When a top drawer is pulled out, its back end wants to rise. This part holds it down, one on each side of the drawer. With four to a sideboard, 800 are made a year.

Heights are from the drawer's upper edge, depths from the front of the case.

- It fixes to the flat inner side of a teak rail, 40 mm thick, whose underside is 2 mm up. The face runs from 32 to 383 mm deep, between a front and a rear rail. Only the part from 55 to 360 mm is sure to be the rail itself.
- Other fittings start 53 mm up.
- The drawer's side is 12 mm thick and runs 0 to 1.5 mm from that face.
- The drawer, fully out, presses up 140 mm deep. With a child hanging on it, that is 200 N on each strip.
- The drawer slides along it, wood on wood, and must not bind or squeak.

The drawer's side can stand up to 1.5 mm off the rail and is 12 mm thick, so a strip 15 mm wide always covers it. I set its underside level with the rail's, 2 mm above the drawer. That is enough play to slide freely, and the drawer's back can rise no further.

It is a plain teak batten, 350.5 mm long, which fits between the front and rear rails with 0.5 mm to spare. The drawer therefore meets no end of it on the way. It is 30 mm high, which leaves about 13 mm of wood above and below the screws.

It is glued on, and two 4 x 35 screws, 240 mm apart, go sideways through countersunk holes, with 20 mm in the rail. Both lie well inside the rail. The 200 N acts 52 mm behind the front one, which would take about 156 N across its shank without the glue.

The strip is planed, cut and drilled, and rubbed with wax instead of oil, as the drawer runs on it.

The model, in CadQuery:

```python
"""Anti-tilt strip. The rail's face is x = 0; y = 0 lies 207.5 mm deep in the case, and z = 0 is 17 mm above the drawer's upper edge."""

import cadquery as cq

CASE_D = 415
RAIL_T = 32
RAIL_SPAN = CASE_D - 2 * RAIL_T
END_PLAY = 0.5
SCREW_D = 4
CLEARANCE = 0.5
LEDGE_W = 15
STRIP_H, STRIP_SCREWS = 30, (-120, 120)

width = LEDGE_W
length = RAIL_SPAN - END_PLAY
height = STRIP_H
screws = STRIP_SCREWS

result = (
    cq.Workplane("XY", origin=(-width, 0, 0))
    .box(width, length, height, centered=(False, True, True))
    .copyWorkplane(cq.Workplane("ZY", origin=(-width, 0, 0)))
    .pushPoints([(0, y) for y in screws])
    .cskHole(SCREW_D + CLEARANCE, 2 * SCREW_D, 90)
)
```
